A hinge pin joins a wheel hub to the suspension arm of a radio-controlled camera car. The hub is 28 mm wide and sits centrally in a plastic fork whose legs begin 14.2 mm from the middle and end at 28 mm; hub and fork all have 6.2 mm holes. The joint swings some 20° with every bump, in salt spray and grit, and a kerb strike loads it with 300 N across the pin. It may not work its way out, yet a dealer must be able to take it out with hand tools. The wheel's rim passes close by, so keep the ends within 34 mm of the middle. Quantity: 400 a year.

Ground 6 mm bar in stainless steel 303 already has the diameter and finish that a hinge in 6.2 mm plastic holes wants, and it resists salt spray far better than plain steel. Only the ends need turning.

Under 300 N each fork leg takes 150 N. With about 14 mm between the middle of a leg and the middle of the hub's half, that is 2.1 N m, or 99 MPa in bending, so 6 mm is enough.

A head or a press fit would make removal harder, so both ends are alike. Each has a groove 5 mm across and 0.9 mm wide for a standard spring clip, which snaps off with pliers. The grooves start 28.2 mm from the middle, just outside the fork, so the pin floats a little and never pinches the legs. Beyond each groove 1.9 mm of bar keeps the clip from tearing out. That makes the pin 62 mm long, with 0.5 mm chamfers for entry.

The model, in CadQuery:

```python
"""Outer pin."""

import cadquery as cq

SIDES = (1, -1)
PIN_D = 6
OUTER_PIN_HALF, CLIP_GROOVE = 31, (5, 28.2, 0.9)  # groove for a DIN 6799 clip: diameter, start, width
OUTER_PIN_OUT = [(2.5, -OUTER_PIN_HALF), (3, -30.5), (3, 30.5), (2.5, OUTER_PIN_HALF)]


def groove(z, inner, outer, width):
    """A ring groove about z, between two diameters."""
    return cq.Workplane("XY", origin=(0, 0, z - width / 2)).circle(outer / 2).circle(inner / 2).extrude(width)


d, start, wide = CLIP_GROOVE
pin = (
    cq.Workplane("XZ")
    .polyline([(0, -OUTER_PIN_HALF), *OUTER_PIN_OUT, (0, OUTER_PIN_HALF)])
    .close()
    .revolve(360, (0, 0, 0), (0, 1, 0))
)
for s in SIDES:
    pin = pin.cut(groove(s * (start + wide / 2), d, PIN_D + 1, wide))

result = pin
```
